Please design the yoke that carries the axle of a hand-pushed floor roller. Take the axle's centre as datum, 25 mm above the floor.

- Axle: 16 mm steel, with a flat on top, 6.5 mm from its centre, at the far end. It must not turn in the yoke.
- Two 50 mm rollers run side by side between the legs and take up 224 mm; give them 3 mm of end play. One more runs outside each leg. The floor under the legs isn't rolled, so keep them thin.
- Shaft: steel tube, 25 mm outside, 19 mm bore. It butts square against the middle of the yoke's back, 40 mm from the datum, and rises at 28° to the floor. Its bore has to drain through the yoke, and the yoke should help to locate it.

At worst the floor pushes up with 460 N, shared by both legs. It gets wet adhesive and wash water. We need 1,500 a year.

A U bent from S355 flat, 35 x 5 mm, does this without a stamping die: laser cut, two brake bends, welded to the shaft, then powder coated.

The legs stand 227 mm apart, which is the 224 mm stack plus its play. Their ends are round at 17.5 mm radius and clear the floor by 7.5 mm. The inside bends have a 7.5 mm radius and start 27.5 mm from the axle, beyond the rollers' 25 mm.

Each leg takes 230 N. Of this, 108 N acts along the leg and bends the back across its thickness; 203 N acts across its width. At the tube's edge, 104 mm in, that adds up to about 98 MPa of bending, with some 30 MPa of shear from twist besides, against a yield of 355.

The holes are 16.5 mm, which leaves about 0.3 mm of play after coating. The far one is a D that holds the axle's flat. Two 5 mm holes low in the back just touch the circle of the tube's bore: jig pins through them locate the shaft, and afterwards they drain it.

The part in FreeCAD (millimetres):

```python
"""Yoke. The origin is the axle's centre, +X runs up the shaft and +Y to the far end; in use +X rises at 28 degrees to the floor."""

import math

import FreeCAD as App
import Part
from FreeCAD import Vector

ROLLER_L = 110
HUB_H = 1
END_PLAY = 3  # of each pair; takes up the scatter of the bent yoke, its coat and 20 K of warmth without fitting
FLAT_DEPTH = 1.5
YOKE_T = 5
YOKE_H = 35
YOKE_R = 7.5  # inside the bends
YOKE_REACH = 40  # axle to the outside of the back
YOKE_HOLE = 16.5  # 0.3 of play on the axle once both are coated
KEY_Z = YOKE_HOLE / 2 - FLAT_DEPTH  # the straight side of the far hole
PILOT_D, PILOT_ANGLE = 5, 45  # two jig pins pass through the back and centre the shaft by its bore; their holes then drain it
YOKE_INSIDE = 2 * (ROLLER_L + 2 * HUB_H) + END_PLAY
YOKE_W = YOKE_INSIDE + 2 * YOKE_T
TUBE_D = 25
TUBE_WALL = 3
PILOT_R = TUBE_D / 2 - TUBE_WALL - PILOT_D / 2

# side view: the legs end round between the rollers
y = -YOKE_W / 2
bottom = Vector(0, y, -YOKE_H / 2)
top = Vector(0, y, YOKE_H / 2)
sides = Part.makePolygon([
    bottom,
    Vector(YOKE_REACH, y, -YOKE_H / 2),
    Vector(YOKE_REACH, y, YOKE_H / 2),
    top,
])
end = Part.Arc(top, Vector(-YOKE_H / 2, y, 0), bottom).toShape()
yoke = Part.Face(Part.Wire(sides.Edges + [end])).extrude(Vector(0, YOKE_W, 0))
bends = [
    e for e in yoke.Edges
    if e.BoundBox.XMin > YOKE_REACH - 0.1 and e.BoundBox.ZLength > 1
]
yoke = yoke.makeFillet(YOKE_R + YOKE_T, bends)

# the room between the legs
room = Part.makeBox(
    2 * (YOKE_REACH - YOKE_T), YOKE_INSIDE, 2 * YOKE_H,
    Vector(YOKE_T - YOKE_REACH, -YOKE_INSIDE / 2, -YOKE_H),
)
room = room.makeFillet(YOKE_R, [e for e in room.Edges if e.BoundBox.ZLength > 1])
yoke = yoke.cut(room)

hole = Part.makeCylinder(YOKE_HOLE / 2, YOKE_W, Vector(0, -YOKE_W / 2, 0), Vector(0, 1, 0))

# makes the far hole a D
key = Part.makeBox(
    YOKE_HOLE, YOKE_T, 2 * FLAT_DEPTH,
    Vector(-YOKE_HOLE / 2, YOKE_INSIDE / 2, KEY_Z),
)
yoke = yoke.cut(hole.cut(key))

for angle in (-90 - PILOT_ANGLE, -90 + PILOT_ANGLE):
    a = math.radians(angle)
    pilot = Part.makeCylinder(
        PILOT_D / 2, YOKE_T,
        Vector(YOKE_REACH - YOKE_T, PILOT_R * math.cos(a), PILOT_R * math.sin(a)),
        Vector(1, 0, 0),
    )
    yoke = yoke.cut(pilot)

result = yoke.removeSplitter()
Part.show(result)
```
